Closes the discharge end of an oil-injected screw compressor and leads the air out. Datum: male rotor axis at the rotor casing's face; depth away from the rotors; (y, z) rearward and up; angles from +y.

- Female axis (−110, 0). Rotors Ø155/Ø125, roots Ø95/Ø65; shaft necks 60 and 45.
- Bearings from depth 40: male two 100 × 25, female two 80 × 21; the deeper ones take thrust only.
- Joint: M12 at radius 103, 65/10/−45/−90°; female 88, 110/165/220/270°; and (−62, 84). Dowels Ø10 at 38°, 192°. Rotor end gap 0.06.
- End cover, depth 110: M10 at radius 61, 90/0/−90°; female 51, 90/180/270°.
- Outlet facing rearward: depth 66, (60, −95), bore 42, M10 on 60 square.
- Oil in (−22, −88), (−97, −73); out (−65, 56), which grooves in the end cover join to the bearings.
- G¼ probe (−62, −95), depth 110.
- 11 bar, 110 °C; 8 kN radial, 4 kN axial.
- 600 yearly.

Bearing seats, an air chamber and a sideways outlet in one block call for a casting. At 600 a year that is sand-cast iron, poured face down round its cores and stress relieved before machining, so the bores stay true.

Joint face, bores and holes are cut in one set-up, because a 0.06 mm end gap leaves nothing for misalignment. The joint is metal to metal with sealant; a gasket's thickness would change the gap.

The roller bearings sit in 100 and 80 bores. Behind them the bores open to 101 and 81, so the thrust bearings float radially and carry no radial load.

The core leaves only a rough window for the discharge port. Its outline is then milled 16 deep, since its edges time the release of the air. Two horns follow the rotors' roots, and a tongue between them covers the mesh.

Slanted Ø4.5 drillings take oil to the bearings, and a straight Ø8 one returns it.

The part in build123d (millimetres):

```python
"""Discharge casing; x runs toward the rotors, so depth is -x. Its two joints are metal to metal, with anaerobic flange sealant, so that the rotors' end gap holds."""

from collections import namedtuple
from math import atan2, cos, degrees, radians, sin, sqrt, tan
from build123d import *

ORIGIN, X, Y, Z = Vector(0, 0, 0), Vector(1, 0, 0), Vector(0, 1, 0), Vector(0, 0, 1)
CUT = Mode.SUBTRACT
SIDES = (-1, 1)
G14 = (13.16, 1.337)
PITCH = {3: 0.5, 4: 0.7, 5: 0.8, 6: 1, 8: 1.25, 10: 1.5, 12: 1.75, 16: 2}
DRAFT = 1.2
CAST_R = 4
CORE_R = 2.5
STOCK = 4
LENGTH = 1550
CENTRES = 110
DISCHARGE_PORT = [(-50.5, -3), (-45.5, -3), (-43, -21), (-33, -38), (-42, -64), (-64, -50), (-84, -60), (-87, -28), (-82.5, -14), (-82.5, 0), (-77.5, 0), (-74.5, -19), (-66, -37), (-56, -21)]
DISCHARGE_PORT_R, DISCHARGE_PORT_DEPTH, DISCHARGE_WINDOW = 2.1, 16, [(-50, -21, 4), (-37, -39, 4), (-44, -59, 4), (-63, -44, 4)]
MALE_BORE, FEMALE_BORE, CASING_WALL = 155.2, 125.2, 12
FEMALE = -CENTRES * Y
FLANGE_T = 22
JOINT_R, JOINT_BOLT_R = (116, 101), (103, 88)  # discharge joint, about the male and the female axis
HEAD_L = 110
HEAD_R = (72, 62)
HEAD_BOLT_R = (61, 51)
MALE_FRONT, FEMALE_FRONT = (50, 90, 20), (35, 72, 17)  # NU210, NU207
MALE_REAR, FEMALE_REAR = (45, 100, 25), (35, 80, 21)  # NU309 and QJ309, NU307 and QJ307
THRUST_RELIEF = 1  # round the four-point bearings, so that they hold the rotors both ways and carry no radial load
REAR_SEAT = -40
MALE_NECK = 60
FEMALE_NECK = 45
NECK_PLAY = 0.3
DISCHARGE = Vector(-66, 60, -95)
PIPE_BORE = 41.9
PIPE_FLANGE = 84
PIPE_BOLTS = 60
PROBE = Vector(-HEAD_L, -62, -95)
BEARING_DRAIN = (-65, 56)
BEARING_DRAIN_D = 8
FEED_D, REAR_FEEDS = 4.5, [((-22, -88), (-9, -39)), ((-97, -73), (-105, -29))]


def plane(at=ORIGIN, along=Z, across=None):
    along = Vector(along)
    return Plane(at, x_dir=across or (Y if abs(along.X) > 0.99 else X - along * along.X), z_dir=along)


def polar(r, angle, centre=(0, 0)):
    return (centre[0] + r * cos(radians(angle)), centre[1] + r * sin(radians(angle)))


def square_of(side):
    return [(side / 2 * i, side / 2 * j) for i in SIDES for j in SIDES]


def route(points, radii, close=False):
    """Straight runs through the points, with an arc of the given radius at each corner; a negative one is a chamfer."""
    points, ends, edges = [Vector(p) for p in points], [], []
    for k, (p, r) in enumerate(zip(points, radii)):
        if r:
            a, b = (points[k - 1] - p).normalized(), (points[(k + 1) % len(points)] - p).normalized()
            half = radians(a.get_angle(b)) / 2
            arc = (p + a * (r / tan(half)), p + (a + b).normalized() * (r / sin(half) - r), p + b * (r / tan(half)))
            ends.append(arc if r > 0 else (p - a * r, p - b * r))
        else:
            ends.append((p,))
    for here, onward in zip(ends, ends[1:] + ends[:1] * close):
        if len(here) > 1:
            edges.append(Edge.make_three_point_arc(*here) if len(here) == 3 else Edge.make_line(*here))
        if (onward[0] - here[-1]).length > 1e-6:
            edges.append(Edge.make_line(here[-1], onward[0]))
    return Wire(edges)


def outline(points):
    """A sketch through (u, v) or (u, v, corner radius)."""
    face = Face(route([p[:2] for p in points], [p[2] if len(p) > 2 else 0 for p in points], close=True))
    return face if face.normal_at().Z > 0 else -face


def span(us, vs, r=0):
    return outline([(us[0], vs[0], r), (us[1], vs[0], r), (us[1], vs[1], r), (us[0], vs[1], r)])


def disc(d, at=(0, 0)):
    return Face(Wire.make_circle(d / 2, Plane((*at, 0))))


def prism(sketches, start, end, on=Plane.XY, mode=Mode.ADD, taper=0):
    """Extrudes a sketch, or several, from start to end along the plane's normal."""
    faces = [on.offset(start) * s for s in (sketches if isinstance(sketches, list) else [sketches])]
    extrude(Sketch(faces), abs(end - start), dir=on.z_dir * (1 if end > start else -1), taper=taper, mode=mode)


def holes(d, spots, start, end, on=Plane.XY):
    prism([disc(d, s) for s in spots], start, end, on, CUT)


def turned(profile, on=Plane.XY, mode=Mode.ADD):
    """Revolves (radius, height) or (radius, height, corner radius) about the plane's normal."""
    revolve(on.location * (Plane.XZ * outline(profile)), Axis(on.origin, on.z_dir), mode=mode)


def stepped(start, steps, on=Plane.XY, bore=0, mode=Mode.ADD, r=0):
    """A shaft, bush or stepped bore from start: each step is (diameter, where it ends); r rounds the shoulders."""
    profile = [(bore / 2, start)]
    for d, end in steps:
        profile += [(d / 2, profile[-1][1], r), (d / 2, end, r)]
    turned(profile + [(bore / 2, steps[-1][1])], on, mode)


def port(at, into, *steps):
    """A drilling from a face: each step is (diameter, depth)."""
    stepped(0, steps, plane(at, into), mode=CUT)


def metric(d):
    return (d, PITCH[d])


def core(size):
    """The tap drill of a thread."""
    d, pitch = size
    return round(d - pitch + 0.01, 1) if d < 14 else round(4 * (d - pitch)) / 4


Drilling = namedtuple("Drilling", "on spots d depth thread length", defaults=(None, 0))


def tapped(on, spots, size, length):
    return Drilling(on, spots, core(size), length + 2 * size[1], size, length)


def drill(drillings):
    for on, spots, d, depth, size, length in drillings:
        holes(d, spots, -depth, 0, on)
        if size:
            holes(size[0], spots, -length, 0, on)


SIDE, FRONT = Plane.YZ, Plane.XZ  # sketches in (y, z), extruded along +x; in (x, z), extruded along -y
CENTRE = [(0, 0)]


def merged(sketches, r):
    """The outline round overlapping sketches, with its inside corners rounded."""
    face = sketches[0].fuse(*sketches[1:]).clean().face()
    edges = face.outer_wire().order_edges()
    corners = [a @ 1 for a, b in zip(edges, edges[1:] + edges[:1]) if (a % 1).get_angle(b % 0) > 1]
    return face.fillet_2d(r, [vertex for vertex in face.vertices() if Vector(vertex) in corners])


def cored(sketch, start, end, on=SIDE):
    """A piece of a core, with its edges rounded."""
    with BuildPart(mode=Mode.PRIVATE) as sand:
        prism(sketch, start, end, on)
        fillet(sand.faces().filter_by(on).edges(), CORE_R)
    return sand.part


def blend(casting, r=CAST_R):
    """Rounds the inside corners that are still sharp."""
    solid, normals = casting.part.solid(), {}
    for face in solid.faces():
        for edge in face.edges():
            normals.setdefault(edge, []).append(face.normal_at(edge @ 0.5))
    fillet([edge for edge, (a, *_, b) in ((edge, found * 2) for edge, found in normals.items()) if a.get_angle(b) > 10 and solid.is_inside(edge @ 0.5 + (a - b).normalized() * 0.3)], r)


def mill_flat(on, us=(-LENGTH, LENGTH), vs=(-LENGTH, LENGTH), r=0):
    prism(span(us, vs, r), 0, 5 * STOCK, on, CUT)


def slanted(mouth, end, d):
    run = Vector(mouth) - Vector(end)
    return Drilling(plane(mouth, run.normalized()).offset(d), CENTRE, d, run.length + d)


def lead_in(on, d, size=1):
    turned([(0, 0), (d / 2 + size, 0), (d / 2 - size, -2 * size), (0, -2 * size)], on, CUT)


AXES = [(0, 0), (-CENTRES, 0)]  # male and female, in (y, z)


def round_both(radii, male_angles, female_angles):
    return [polar(r, a, c) for r, c, angles in zip(radii, AXES, (male_angles, female_angles)) for a in angles]


JOINT_SCREWS = round_both(JOINT_BOLT_R, (65, 10, -45, -90), (110, 165, 220, 270)) + [(-62, 84)]
JOINT_DOWELS = round_both(JOINT_BOLT_R, (38,), (192,))
END_SCREWS = round_both(HEAD_BOLT_R, (90, 0, -90), (90, 180, 270))


def oval(radii):
    """The belt line round two circles on the rotors' axes."""
    lean = degrees(atan2(radii[0] - radii[1], sqrt(CENTRES**2 - (radii[0] - radii[1]) ** 2)))
    a = [Vector(polar(radii[0], t)) for t in (-90 - lean, 0, 90 + lean)]
    b = [Vector(polar(radii[1], t, AXES[1])) for t in (90 + lean, 180, 270 - lean)]
    return Face(Wire([Edge.make_three_point_arc(*a), Edge.make_line(a[2], b[0]), Edge.make_three_point_arc(*b), Edge.make_line(b[2], a[0])]))


BARRELS = [(ORIGIN, MALE_BORE, MALE_NECK, MALE_FRONT[1], MALE_REAR), (FEMALE, FEMALE_BORE, FEMALE_NECK, FEMALE_FRONT[1], FEMALE_REAR)]
JOINT = Plane(ORIGIN, x_dir=Z, z_dir=-X)
OUTLET = plane(DISCHARGE, Y)
HEAD_END, OUTLET_PAD = JOINT.offset(HEAD_L), ((-60, PIPE_FLANGE / 2 + 1), (-PIPE_FLANGE / 2 - 2, 60), 11)


def from_behind(spots):
    return [(z, y) for y, z in spots]


DISCHARGE_BORES = [(axis - X * HEAD_L, X, *cut) for axis, _, neck, _, (_, seat, width) in BARRELS for cut in (
    (neck + NECK_PLAY, HEAD_L), (seat - 10, HEAD_L + REAR_SEAT + 4), (seat, HEAD_L + REAR_SEAT), (seat + THRUST_RELIEF, HEAD_L + REAR_SEAT - width))]
DISCHARGE_LEAD_INS = [(plane(axis - X * HEAD_L, -X), rear[1] + THRUST_RELIEF) for axis, *_, rear in BARRELS]
DISCHARGE_OIL_WAYS = [Drilling(SIDE, [BEARING_DRAIN], BEARING_DRAIN_D, HEAD_L + 1), *(slanted((0, *mouth), (REAR_SEAT + 2, *end), FEED_D) for mouth, end in REAR_FEEDS)]
DISCHARGE_HOLES = [
    tapped(plane(PROBE, -X), CENTRE, G14, 17), tapped(SIDE, JOINT_SCREWS, metric(12), FLANGE_T + 8), tapped(HEAD_END, from_behind(END_SCREWS), metric(10), 24),
    tapped(OUTLET, square_of(PIPE_BOLTS), metric(10), 18),
]
DOWEL_HOLES = {"Rotor casing": Drilling(JOINT, from_behind(JOINT_DOWELS), 10, 14), "Discharge casing": Drilling(SIDE, JOINT_DOWELS, 10, 12)}


def bore_out(bores):
    for mouth, way, d, depth in bores:
        port(mouth, way, (d, depth))


def discharge_casting():
    ys, low = (PROBE.Y - 26 - CASING_WALL, DISCHARGE.Y + STOCK), DISCHARGE.Z - PIPE_FLANGE / 2
    with BuildPart() as casting:
        prism(merged([oval(JOINT_R), span((ys[0] - 10, ys[1] + 10), (low - 10, 0), 22)], 15), STOCK, -FLANGE_T, SIDE, taper=DRAFT)
        prism(merged([oval(HEAD_R), span(ys, (low, 0), 12)], 15), -HEAD_L - STOCK, 0, SIDE, taper=-DRAFT)
        blend(casting)
    return casting.part


def discharge_cores():
    """The bearing seats; a window where the port is milled, the chamber behind it and the outlet."""
    ys, floor = (PROBE.Y - 26, PROBE.Y + 26), DISCHARGE.Z - 25
    with BuildPart() as sand:
        for axis, _, neck, _, rear in BARRELS:
            stepped(-10, [(neck - 2 * STOCK, STOCK - REAR_SEAT), (rear[1] - 2 * STOCK, HEAD_L + 10)], plane(axis, -X), r=CORE_R)
        add(cored(outline(DISCHARGE_WINDOW), -20, 10))
        add(cored(outline([(-50, -12, 8), (-29, -38, 8), (-40, -69, 8), (-90, -66, 8), (-90, -20, 8)]), -28, -9))
        add(cored(outline([(-10, floor, 8), (-10, -40, 8), (-30, -40, 8), (-30, -56, 6), (14 - HEAD_L, -56, 8), (14 - HEAD_L, floor, 8)]), -ys[1], -ys[0], FRONT))
        prism(disc(PIPE_BORE), -110, 10, OUTLET)
    return sand.part


with BuildPart() as casing:
    add(discharge_casting())
    add(discharge_cores(), mode=CUT)
    mill_flat(SIDE)
    mill_flat(HEAD_END)
    mill_flat(OUTLET, *OUTLET_PAD)
    prism(outline([(*corner, DISCHARGE_PORT_R) for corner in DISCHARGE_PORT]), -DISCHARGE_PORT_DEPTH, 0, SIDE, CUT)
    bore_out(DISCHARGE_BORES)
    for mouth in DISCHARGE_LEAD_INS:
        lead_in(*mouth)
    drill([*DISCHARGE_HOLES, *DISCHARGE_OIL_WAYS, DOWEL_HOLES["Discharge casing"]])

result = casing.part
```
